Carriage for a track-mounted welding robot: 950 kg in all, 0.8 m/s, grit and spatter, 12 a year. From the arm's axis (x along the track, y toward the rack's side), in mm:

- Guide blocks 112 × 70 at ±330, ±290; M8 at 50 × 50. The rack-side pair sets the pinion's distance.
- Pedestal: M16 at ±140, ±210.
- Gearbox nose 110 at 324, 173; M10 at 154 × 110.
- Felt pinion's M10 axle at -242, 176.
- Wire drum, 528 across, 262 kg, at -525, 265.
- Welder 760 × 320 at -320, 720; M8 from below at 600 × 240.
- Cleaner's 80 mm post at -735, -480.
- Terminal box at 210, 480; M6 at 130 × 220, earth screw at 340, 440.
- Grease pump at 330, -120; M6 at y ±65. Its lines pass down at ±250, ±290.
- Chain bracket, 70 wide, at x 380 from y 870.

Rollers turn beyond y 929.

Everything stands on one level, so one plate does it: S235, 20 mm, laser-cut. It runs from x -795 to 420 and ends at y 900, 29 mm before the rollers. The near edge is cut back to y -370, except for a corner that carries the cleaner's post.

The drum's middle lies 195 mm past that of the guide blocks: 262 × 9.81 × 0.195 = 500 N m. Even if only 400 mm of the width bear that, 20 mm of plate sees about 19 MPa. The thickness also gives the pedestal's M16 bolts 20 mm of thread.

Welding on the brackets pulls the plate, so the four blocks' pockets are milled afterwards, 2 mm deep. On the rack's side the pocket's inner wall touches the block and serves as its reference; elsewhere 3 mm of play across lets the blocks follow their rails. The guide screws' heads are sunk 9 mm. The gearbox opening is 120 mm, which leaves its 110 mm nose 5 mm all round for setting the mesh.

CAD program (build123d, mm):

```python
"""Deck."""

import math
from dataclasses import dataclass
from build123d import *

HERE = Location()
PITCH = {3: 0.5, 4: 0.7, 5: 0.8, 6: 1, 8: 1.25, 10: 1.5, 12: 1.75, 16: 2, 20: 2.5, 36: 4}
TAP_DRILL = {3: 2.5, 4: 3.3, 5: 4.2, 6: 5, 8: 6.8, 10: 8.5, 12: 10.2, 16: 14, 20: 17.5}
CLEARANCE = {3: 3.4, 4: 4.5, 5: 5.5, 6: 6.6, 8: 9, 10: 11, 12: 13.5, 16: 17.5, 20: 22}
COUNTERBORE = {3: 6, 4: 8, 5: 10, 6: 11, 8: 14, 10: 18, 12: 20, 16: 26, 20: 33}
DRILL_POINT = math.tan(math.radians(20))  # of a 140 degree drill, per mm of radius
LEAD_IN = 0.5


def flipped(place, z=0):
    """The far face of what stands on a place: the same x, with y and z turned round."""
    return place * Pos(0, 0, z) * Rot(180, 0, 0)


def level(z):
    return Plane.XY.offset(z)


def polar(radius, angle):
    return radius * math.cos(math.radians(angle)), radius * math.sin(math.radians(angle))


def circle(pcd, count, start=0):
    return [polar(pcd / 2, start + 360 * k / count) for k in range(count)]


def grid(along, across):
    return [(i * along / 2, j * across / 2) for i, j in ((1, 1), (-1, 1), (-1, -1), (1, -1))]


def rounded(corners, radius=0):
    """A closed wire through corners (u, v) or (u, v, radius), each rounded."""
    points, edges, turns = [Vector(*c[:2]) for c in corners], [], []
    for k, (corner, here) in enumerate(zip(corners, points)):
        r = corner[2] if len(corner) > 2 else radius
        back, on = (points[k - 1] - here).normalized(), (points[(k + 1) % len(points)] - here).normalized()
        half = math.radians(back.get_angle(on)) / 2
        if r:
            run = r / math.tan(half)
            turns.append((here + back * run, here + (back + on).normalized() * (r / math.sin(half) - r), here + on * run))
        else:
            turns.append((here,))
    for turn, following in zip(turns, turns[1:] + turns[:1]):
        if len(turn) == 3:
            edges.append(Edge.make_three_point_arc(*turn))
        if (following[0] - turn[-1]).length > 1e-6:
            edges.append(Edge.make_line(turn[-1], following[0]))
    return Wire(edges)


def oblong(u0, u1, v0, v1, r=0):
    return [(u0, v0, r), (u1, v0, r), (u1, v1, r), (u0, v1, r)]


def spun(profile):
    return Solid.revolve(Face(Wire.make_polygon([(r, 0, z) for r, z in profile])), 360, Axis.Z)


class Prism(BasePartObject):
    """An outline on a plane, carried along the plane's normal."""

    def __init__(self, plane, corners, length, mode=Mode.ADD):
        super().__init__(Solid.extrude(plane * Face(rounded(corners)), plane.z_dir * length), mode=mode)


@dataclass(frozen=True)
class Holes:
    """Like holes at spots on a place, going down its z. Steps are (diameter, depth from the mouth)."""

    place: Location
    spots: list
    steps: tuple
    kind: str = "drill"  # or tap, ream, face (flat-bottomed), seat (the same with a lead-in)
    screw: int = 0
    sink: float = 0

    def mouths(self):
        return [self.place * Pos(x, y) for x, y in self.spots]

    def heads(self):
        return [mouth * Pos(0, 0, -self.sink) for mouth in self.mouths()]

    def cutter(self):
        walls, top = [], 0
        for d, depth in self.steps:
            walls += [(d / 2, -top), (d / 2, -depth)]
            top = depth
        if self.kind == "seat":
            walls[:1] = [(walls[0][0] + LEAD_IN, 0), (walls[0][0], -LEAD_IN)]
        return spun([(0, 0), *walls, (0, -top - DRILL_POINT * d / 2 * (self.kind not in ("face", "seat")))])


def tapped(place, spots, screw, depth):
    return Holes(place, spots, ((screw, depth), (TAP_DRILL[screw], depth + 2 * PITCH[screw])), "tap", screw)


def cleared(place, spots, screw, length, sink=0):
    """Clearance holes through length, counterbored by sink."""
    return Holes(place, spots, ((COUNTERBORE[screw], sink),) * bool(sink) + ((CLEARANCE[screw], length + 0.5),), "drill", screw, sink)


def window(thick, d, *spots):
    """A round opening that the laser cuts."""
    return Holes(Pos(0, 0, thick), list(spots) or [(0, 0)], ((d, thick),))


def through(thick, spots, screw):
    return tapped(Pos(0, 0, thick), spots, screw, thick + 2 * PITCH[screw])


class Drilled(BasePartObject):
    def __init__(self, *patterns):
        super().__init__(Part([holes.cutter().moved(mouth) for holes in patterns for mouth in holes.mouths()]), mode=Mode.SUBTRACT)


def drill(*patterns):
    for holes in patterns:
        Drilled(holes)


@dataclass(frozen=True)
class Gear:
    """Involute spur teeth, 20 degrees; the first tooth lies on +x."""

    module: float
    teeth: int
    backlash: float = 0.06

    @property
    def pitch(self):
        return self.module * self.teeth

    @property
    def outside(self):
        return self.pitch + 2 * self.module

    @property
    def root(self):
        return self.pitch - 2.5 * self.module

    def half_tooth(self, r):
        """Half the tooth's angle at a radius, in degrees."""
        angle, involute = math.radians(20), lambda a: math.tan(a) - a
        base = self.pitch / 2 * math.cos(angle)
        return math.degrees((math.pi * self.module / 2 - self.backlash) / self.pitch + involute(angle) - involute(math.acos(min(base / r, 1))))

    def gap(self):
        """The first tooth space, as a face."""
        low = max(self.root / 2, self.pitch / 2 * math.cos(math.radians(20)))
        radii, step = (low, (2 * low + self.outside / 2) / 3, self.outside / 2 + 0.05), 360 / self.teeth
        left, right = ([polar(r, middle + way * self.half_tooth(r)) for r in radii] for middle, way in ((0, 1), (step, -1)))
        foot = [polar(self.root / 2, a) for a in (self.half_tooth(low), step - self.half_tooth(low))] * (low > self.root / 2)
        floor, mouth = [left[0], *foot, right[0]], [left[2], polar(self.outside / 2 + self.module / 2, step / 2), right[2]]
        lines = [edge for run in (floor, mouth) for edge in Wire.make_polygon(run, close=False).edges()]
        return Face(Wire([Edge.make_three_point_arc(*left), Edge.make_three_point_arc(*right), *lines]))


PILOT_GROOVE_DEEP = 1.15
PILOT_GROOVE_WIDE = 2


@dataclass(frozen=True)
class Servo:
    """Flange face on z = 0, shaft along +z. stator, brake and encoder: how far back each ends."""

    square: float
    spigot: float
    pcd: float
    screw: int
    shaft: float
    stickout: float
    key: float  # width
    key_end: float
    flange: float
    stator: float
    brake: float
    encoder: float

    @property
    def collar(self):
        return self.shaft + 4

    def spots(self):
        return circle(self.pcd, 4, 45)

    def holes(self, place=HERE):
        return cleared(flipped(place, -self.flange), self.spots(), self.screw, self.flange)

    def o_step(self):
        """The first step of its seat, which takes the O-ring."""
        return self.spigot + 2 * PILOT_GROOVE_WIDE, PILOT_GROOVE_DEEP

    def keyway(self):
        """How far a hub's keyway reaches from the axis, DIN 6885."""
        return self.shaft / 2 + self.key / 2 - 0.2


LARGE = Servo(130, 110, 145, 8, 22, 45, 6, 43, 14, 150, 190, 230)  # 2.5 kW, 8 N m
MIDDLE = 1590
MODULE = 2240
FACING = 2
MODULE_XS = [MIDDLE + MODULE * (k - 1.5) for k in range(4)]
SLEEPER_PITCH = 1580
SLEEPER_XS = [x + way * SLEEPER_PITCH / 2 for x in MODULE_XS for way in (-1, 1)]
RAIL_Y = 290
GUIDE_HIGH, GUIDE, GUIDE_X = 55, (112, 70), 330
RACK_Y = 200
TRACK_PINION = Gear(3, 20, 0.12)
PINION_X = 324
GUIDE_THREADS = tapped(Pos(0, 0, GUIDE_HIGH), grid(50, 50), 8, 13)
DECK_THICK = 20
DECK = [(-795, -560, 15), (-620, -560, 30), (-440, -370, 60), (420, -370, 30), (420, 900, 15), (-795, 900, 30)]
GUIDES = grid(2 * GUIDE_X, 2 * RAIL_Y)
GUIDE_POCKETS = [oblong(x - GUIDE[0] / 2 - 8, x + GUIDE[0] / 2 + 8, y - GUIDE[1] / 2 - 3 * (y < 0), y + GUIDE[1] / 2 + 3, 6) for x, y in GUIDES]
TRACK_AXIS = Pos(PINION_X, RACK_Y + TRACK_PINION.module - TRACK_PINION.pitch / 2, 0)
WELDER_AT = (-320, 720)
PEDESTAL_BOLTS = grid(280, 420)
WELDER_SPOTS = grid(600, 240)
DECK_GUIDE_SCREWS = cleared(Pos(0, 0, DECK_THICK), [(x + u, y + v) for x, y in GUIDES for u, v in GUIDE_THREADS.spots], 8, DECK_THICK, 9)
DECK_WELDER_SCREWS = cleared(flipped(Pos(*WELDER_AT)), WELDER_SPOTS, 8, DECK_THICK)
BOX_AT = ((210, 480), (SLEEPER_XS[3], -700), (SLEEPER_XS[4], -700))  # the terminal boxes of deck and platform, and the return switch
BOX_LUGS = grid(130, 220)
EARTH_SPOTS = ((130, -40), (0, 142))  # from each box to its earth screw
SLOT_SPOTS = grid(154, 110)
DECK_OPENING = window(DECK_THICK, LARGE.spigot + 10, tuple(TRACK_AXIS.position)[:2])
LUBRICATOR_AT = (330, -120)
LUBRICATOR_FOOT = 4
GREASE_HOLE_X = 250
LUBRICATOR_SCREWS = cleared(Pos(0, 0, LUBRICATOR_FOOT), [(0, -65), (0, 65)], 6, LUBRICATOR_FOOT)
FELT_PINION = Gear(TRACK_PINION.module, 18, 0.2)
FELT_THREAD = 10
FELT_AT = (PINION_X - 60 * math.pi * FELT_PINION.module, RACK_Y + FELT_PINION.module - FELT_PINION.pitch / 2)
DECK_HOLES = [
    through(DECK_THICK, [(BOX_AT[0][0] + x, BOX_AT[0][1] + y) for x, y in [*BOX_LUGS, EARTH_SPOTS[0]]], 6),
    DECK_GUIDE_SCREWS,
    DECK_WELDER_SCREWS,
    tapped(TRACK_AXIS * Pos(0, 0, DECK_THICK), SLOT_SPOTS, 10, DECK_THICK + 3),
    tapped(Pos(*LUBRICATOR_AT, DECK_THICK), LUBRICATOR_SCREWS.spots, 6, 12),
    through(DECK_THICK, [FELT_AT], FELT_THREAD),
    cleared(Pos(0, 0, DECK_THICK), grid(2 * GREASE_HOLE_X, 2 * RAIL_Y), 8, DECK_THICK),
    through(DECK_THICK, PEDESTAL_BOLTS, 16),
]

with BuildPart() as deck:
    Prism(level(0), DECK, DECK_THICK)
    for corners in GUIDE_POCKETS:
        Prism(level(0), corners, FACING, mode=Mode.SUBTRACT)
    drill(DECK_OPENING, *DECK_HOLES)

result = deck.part
```
